A robot's cable bundle, 25 mm thick, rises through the grease-filled reducer of its base axis. This piece stands still round the bundle and keeps grease and turning parts off it. Measured up from the underside of the base's deck: four M4 threads on a 66 mm circle open downward at 0; the deck's hole is 54.4 mm; from 16 to 32 mm lies the reducer's fixed part with a 54 mm bore, which must centre the piece and be sealed to it with a 2 mm O-ring; above that the 54 mm bore turns. A shaft seal for 50 mm, fixed in the turning turret, whose deck ends at 134 mm, runs on the piece from 118 to 126 mm at up to 35 rpm. Both mouths take nylon edge bushes made for a 46 mm hole, 6 mm deep. 300 a year are needed.

All the faces that matter are round and share one axis, so the tube is turned from C45 steel. Afterwards its four screw holes are drilled, the seal's track is hardened and ground, and the whole is blackened.

A foot of 53.96 mm centres it in the fixed 54 mm bore. The foot ends at 30 mm, short of the turning part, and carries the O-ring's groove at 24 mm. Above it the tube drops to 50 mm, which is the seal's size and leaves 2 mm all round to the turning bore.

The bore is 44 mm, so the bundle lies loosely and can twist. The wall is 3 mm under the seal. Soft steel would wear under the lip, and the fine spiral that turning leaves would lead grease past it: so from 116 to 128 mm the tube must be induction-hardened to at least 45 HRC, then plunge-ground to Ra 0.2 to 0.8 µm. Each mouth is opened to 46 mm for 7 mm to take its bush; the upper recess starts at 129 mm, above the seal's track. The top edge tapers over 3 mm, so that the seal's lip slides on. A 76 mm flange, 4 mm thick, takes the screws from below.

CAD program (build123d, mm):

```python
"""Cable tube. Stands still in the J1 reducer: its foot is centred and sealed in the carrier, and the turret's seal runs on it."""

import math
from types import SimpleNamespace
from build123d import *

class Sizes(SimpleNamespace):
    """The sizes of one unit."""
    __hash__ = object.__hash__


def spot(axis, u, v, w):
    return Vector(*{"X": (w, u, v), "Y": (u, w, v), "Z": (u, v, w)}[axis])


def polar(r, angle, about=(0, 0)):
    return about[0] + r * math.cos(math.radians(angle)), about[1] + r * math.sin(math.radians(angle))


def ring_of(pcd, count, first=0, about=(0, 0)):
    return [polar(pcd / 2, first + k * 360 / count, about) for k in range(count)]


def corners(*points):
    """The outline of a polygon whose corners (u, v, radius) are rounded."""
    circles = []
    for a, b, c in zip(points[-1:] + points[:-1], points, points[1:] + points[:1]):
        into = math.atan2(b[1] - a[1], b[0] - a[0])
        turn = math.remainder(math.atan2(c[1] - b[1], c[0] - b[0]) - into, math.tau)
        r = math.copysign(b[2], turn) if len(b) > 2 else 0
        reach = r / math.cos(turn / 2)
        circles.append((b[0] - reach * math.sin(into + turn / 2), b[1] + reach * math.cos(into + turn / 2), r))
    return circles


def arcs(outline):
    """Start, middle, end, radius and sweep of the arc on each circle; straight tangents join them."""
    heads = [math.atan2(b[1] - a[1], b[0] - a[0]) + math.asin((a[2] - b[2]) / math.dist(a[:2], b[:2])) for a, b in zip(outline, outline[1:] + outline[:1])]
    found = []
    for (u, v, r), into, away in zip(outline, heads[-1:] + heads[:-1], heads):
        sweep = (away - into) % math.tau if r > 0 else -((into - away) % math.tau)
        found.append((*((u + r * math.sin(h), v - r * math.cos(h)) for h in (into, into + sweep / 2, away)), r, sweep))
    return found


def sketch(outline, place):
    """The face inside an outline; place turns (u, v) into a point."""
    if len(outline) == 1:
        (u, v, r), = outline
        centre = place(u, v)
        return Face(Wire.make_circle(r, Plane(centre, place(u + 1, v) - centre, (place(u + 1, v) - centre).cross(place(u, v + 1) - centre))))
    edges, found = [], arcs(outline)
    for (start, middle, end, r, _), after in zip(found, found[1:] + found[:1]):
        if abs(r) > 1e-6:
            edges.append(Edge.make_three_point_arc(place(*start), place(*middle), place(*end)))
        if math.dist(end, after[0]) > 1e-6:
            edges.append(Edge.make_line(place(*end), place(*after[0])))
    return Face(Wire(edges))


def prism(outline, axis, w0, w1):
    return Solid.extrude(sketch(outline, lambda u, v: spot(axis, u, v, w0)), spot(axis, 0, 0, w1 - w0))


def rod(d, w0, w1, axis="Z", at=(0, 0)):
    return prism([(*at, d / 2)], axis, w0, w1)


def turned(profile, axis="Z", at=(0, 0)):
    """A profile of corners (radius, w) or (radius, w, rounding), revolved."""
    face = sketch(corners(*profile), lambda r, w: spot(axis, at[0] + r, at[1], w))
    return Solid.revolve(face, 360, Axis(spot(axis, *at, 0), spot(axis, 0, 0, 1)))


PITCH = {3: 0.5, 4: 0.7, 5: 0.8, 6: 1, 8: 1.25, 10: 1.5, 12: 1.75, 16: 2, 20: 2.5}  # ISO metric coarse
TAP_DRILL = {3: 2.5, 4: 3.3, 5: 4.2, 6: 5, 8: 6.8, 10: 8.5, 12: 10.2, 20: 17.5}
CLEAR = {3: 3.4, 4: 4.5, 5: 5.5, 6: 6.6, 8: 9, 10: 11, 16: 18}
POINT = 140
LEAD = 0.5
SLIP = 0.04


class Side:
    """The features that are cut into the piece under construction from one side. Levels are coordinates along that axis."""

    def __init__(self, up):
        self.up, self.axis, self.out, self.features = up, up[1], 1 if up[0] == "+" else -1, []

    def cut(self, solids, **feature):
        self.features.append(feature)
        add(solids, mode=Mode.SUBTRACT)

    def round(self, profile, at):
        return turned([(0, profile[0][1]), *profile, *([(0, profile[-1][1])] if profile[-1][0] else [])], self.axis, at)

    def mouth(self, d, top, lead):
        return [(d / 2 + lead, top + self.out * 0.01), (d / 2 + lead, top), (d / 2, top - self.out * lead)] if lead else [(d / 2, top)]

    def point(self, d, level):
        return [(d / 2, level), (0, level - self.out * d / 2 / math.tan(math.radians(POINT / 2)))]

    def face(self, name, outline, top, level, band=0):
        """An open flat; band: only so wide a rim of the outline has metal."""
        self.cut(prism(outline, self.axis, level, top), kind="face", name=name, outline=outline, top=top, floor=level, band=band)

    def pocket(self, name, outline, top, floor, band=0):
        self.cut(prism(outline, self.axis, floor, top), kind="pocket", name=name, outline=outline, top=top, floor=floor, band=band)

    def bore(self, name, d, top, floor, at=(0, 0), cored=0, lead=0):
        """A round recess; cored: the diameter that is open already. One with a lead-in is a fit."""
        self.cut(self.round([*self.mouth(d, top, lead), (d / 2, floor)], at), kind="bore", name=name, d=d, top=top, floor=floor, at=at, cored=cored, lead=lead)

    def spigot(self, name, d, outer, top, floor, at=(0, 0), lead=0):
        """The flat round a boss of diameter d, out to outer."""
        inner = [(d / 2 - lead, top), (d / 2, top - self.out * lead)] if lead else [(d / 2, top)]
        self.cut(turned([*inner, (d / 2, floor), (outer / 2, floor), (outer / 2, top)], self.axis, at), kind="spigot", name=name, d=d, outer=outer, top=top, floor=floor, at=at, lead=lead)

    def slot(self, name, d, spots, top, floor):
        """Slots as wide as their cutter, each between two places in turn."""
        self.cut([prism([(*a, d / 2), (*b, d / 2)], self.axis, floor, top) for a, b in zip(spots[::2], spots[1::2])], kind="slot", name=name, d=d, spots=spots, top=top, floor=floor)

    def spotface(self, name, d, spots, top, floor):
        self.cut([rod(d, floor, top, self.axis, p) for p in spots], kind="spotface", name=name, d=d, spots=spots, top=top, floor=floor)

    def drill(self, name, d, spots, top, floor):
        self.cut([self.round([(d / 2, top), *self.point(d, floor)], p) for p in spots], kind="drill", name=name, d=d, spots=spots, top=top, floor=floor)

    def ream(self, name, d, spots, top, floor):
        pilot, below = d - 0.2, floor - self.out
        self.cut([self.round([*self.mouth(d, top, 0.3), (d / 2, floor), (pilot / 2, floor), *self.point(pilot, below)], p) for p in spots], kind="ream", name=name, d=d, spots=spots, top=top, floor=floor, pilot=pilot, below=below)

    def tap(self, name, m, spots, top, depth):
        floor, core = top - self.out * depth, TAP_DRILL[m]
        below = floor - self.out * 3 * PITCH[m]
        self.cut([self.round([(m / 2, top), (m / 2, floor), (core / 2, floor), *self.point(core, below)], p) for p in spots], kind="tap", name=name, d=m, spots=spots, top=top, floor=floor, pilot=core, below=below)


def machined(part, *sides, **data):
    """The piece, with the features that its programs are written from."""
    part.sides, part.data = sides, Sizes(**data)
    return part


def broken(*points):
    """A profile of corners (radius, z); a third figure chamfers that corner."""
    profile = []
    for before, corner, after in zip(points[-1:] + points[:-1], points, points[1:] + points[:1]):
        steps = [(to, corner[2] / math.dist(corner[:2], to[:2])) for to in (before, after)] if len(corner) > 2 else [(corner, 0)]
        profile += [(corner[0] + (to[0] - corner[0]) * f, corner[1] + (to[1] - corner[1]) * f) for to, f in steps]
    return profile


def revolved(*points):
    """Adds a turned body about Z to the piece under construction."""
    profile = broken(*points)
    revolve(Face(Wire.make_polygon([(r, 0, z) for r, z in profile])), Axis.Z)
    return profile


J1_UNIT = Sizes(ratio=32.5, seat=68, carrier=150, case=75, body=182, flange=222, under=102, over=122, top=136, input=142, pilot=60, bore=54, cord=3)
DECK_UNDER, TUBE_D, TUBE_BORE, TUBE_TOP, TUBE_FLANGE = 52, 50, 44, 188, 4
TUBE_FOOT = 30
TUBE_O_RING = 24
TUBE_CORD = 2
TUBE_SCREWS, EDGE_BUSH, EDGE_BUSH_DEPTH = ring_of(66, 4, 45), 46, 7


def o_ring(d, cord):
    """Bore and cord of the ring for a groove in a spigot of diameter d."""
    return round(d - 1.6 * cord, 1), cord


def groove(d, cord, z):
    return [(d / 2 - SLIP / 2, z - 0.68 * cord), (o_ring(d, cord)[0] / 2, z - 0.68 * cord), (o_ring(d, cord)[0] / 2, z + 0.68 * cord), (d / 2 - SLIP / 2, z + 0.68 * cord)] if cord else []


top, r, foot, flange, under = TUBE_TOP - DECK_UNDER, TUBE_D / 2, (J1_UNIT.bore - SLIP) / 2, 38, Side("-Z")
gland = groove(J1_UNIT.bore, TUBE_CORD, TUBE_O_RING)
with BuildPart() as tube:
    profile = revolved((TUBE_BORE / 2, EDGE_BUSH_DEPTH - TUBE_FLANGE), (EDGE_BUSH / 2, EDGE_BUSH_DEPTH - TUBE_FLANGE), (EDGE_BUSH / 2, -TUBE_FLANGE, 0.3),
                       (flange, -TUBE_FLANGE, LEAD), (flange, 0), (foot, 0), (foot, TUBE_FOOT, LEAD), (r, TUBE_FOOT), (r, top - 3), (r - 1, top),
                       (EDGE_BUSH / 2, top, 0.3), (EDGE_BUSH / 2, top - EDGE_BUSH_DEPTH), (TUBE_BORE / 2, top - EDGE_BUSH_DEPTH))
    add(turned(gland[::-1]), mode=Mode.SUBTRACT)
    under.drill("screws", CLEAR[4], TUBE_SCREWS, -TUBE_FLANGE, 1)

result = machined(tube.part, under, profile=profile, gland=gland)
```
